The gearmotor that turns an underwater arm's wrist drives through this part, which sits on its 8 mm shaft with a 2 mm key, in a dry, greased housing. It meshes with a steel wheel of 40 teeth, module 1 and 20°, whose axis is 29 mm away and whose 10 mm wide teeth begin 10 mm from the motor's mounting plate; a pocket 22 mm in diameter surrounds it and ends 22 mm from the plate. The wheel must deliver up to 16 N m in either direction, the part may not creep along the shaft, and 30 are needed a year.

A centre distance of 29 mm with 40 teeth of module 1 leaves 18 teeth, just enough to avoid undercut at 20°. The torque here is 16 × 18/40 = 7.2 N m, so the teeth carry 7200/9 = 800 N. Over a 10 mm face that bends them with about 260 MPa, which calls for a strong steel: 42CrMo4, turned and hobbed.

The tip diameter of 20 mm clears the pocket by 1 mm all round. A hub 8 mm long fills the space toward the motor plate and stops 2 mm short of it. At 15 mm it is thinner than the 15.5 mm root circle, so the hob can run out over it.

The keyway runs the whole 18 mm and takes the torque in both directions. An M3 set screw in the hub, a quarter turn from the key, stops the pinion from creeping.

The model, in CadQuery:

```python
"""Wrist pinion. z = 0 is the teeth's end away from the motor's mounting plate; the hub points toward the plate, whose face is at z = 20."""

import math
import cadquery as cq

WRIST_GEARS = (40, 18)
WRIST_GEAR_W = 10
WRIST_MOTOR = (32, 95, 18, 8, 13)


def polar(radius, angle, centre=(0, 0)):
    return centre[0] + radius * math.cos(math.radians(angle)), centre[1] + radius * math.sin(math.radians(angle))


def gear_outline(teeth):
    """Involute spur teeth, module 1, 20 degrees, 0.08 backlash, with a tooth on +x."""
    pitch_r, angle = teeth / 2, math.radians(20)
    base_r, root_r, tip_r = pitch_r * math.cos(angle), pitch_r - 1.25, pitch_r + 1
    involute = lambda a: math.tan(a) - a
    half = lambda r: math.degrees((math.pi / 2 - 0.08) / teeth + involute(angle) - involute(math.acos(min(base_r / r, 1))))
    start_r = max(base_r, root_r + 0.3)
    flank_r = pitch_r + 0.1
    foot = half(start_r) + math.degrees(0.2 / root_r)
    outline = cq.Workplane("XY").moveTo(*polar(root_r, -foot))
    for k in range(teeth):
        middle = 360 * k / teeth
        outline = (
            outline
            .lineTo(*polar(start_r, middle - half(start_r)))
            .threePointArc(polar(flank_r, middle - half(flank_r)), polar(tip_r, middle - half(tip_r)))
            .threePointArc(polar(tip_r, middle), polar(tip_r, middle + half(tip_r)))
            .threePointArc(polar(flank_r, middle + half(flank_r)), polar(start_r, middle + half(start_r)))
            .lineTo(*polar(root_r, middle + foot))
            .lineTo(*polar(root_r, middle + 360 / teeth - foot))
        )
    return outline.close()


def keyway(width, reach, z0, z1):
    """Through a bore, toward +x."""
    return cq.Workplane("XY", origin=(0, 0, z0)).box(reach, width, z1 - z0, centered=(False, True, False))


teeth = WRIST_GEARS[1]
width = WRIST_GEAR_W
bore = WRIST_MOTOR[3]
hub_d = 15
hub_l = 8
key = 2

end = width + hub_l
set_screw = cq.Workplane("XZ", origin=(0, 0, width + hub_l / 2)).circle(3 / 2).extrude(-hub_d)

result = (
    gear_outline(teeth)
    .extrude(width)
    .faces(">Z").workplane(origin=(0, 0, width))
    .circle(hub_d / 2).extrude(hub_l)
    .faces(">Z").workplane(origin=(0, 0, end))
    .hole(bore)
    .faces(">Z").edges().chamfer(0.3)
    .cut(keyway(key, bore / 2 + 0.45 * key, 0, end))
    .cut(set_screw)
)
```
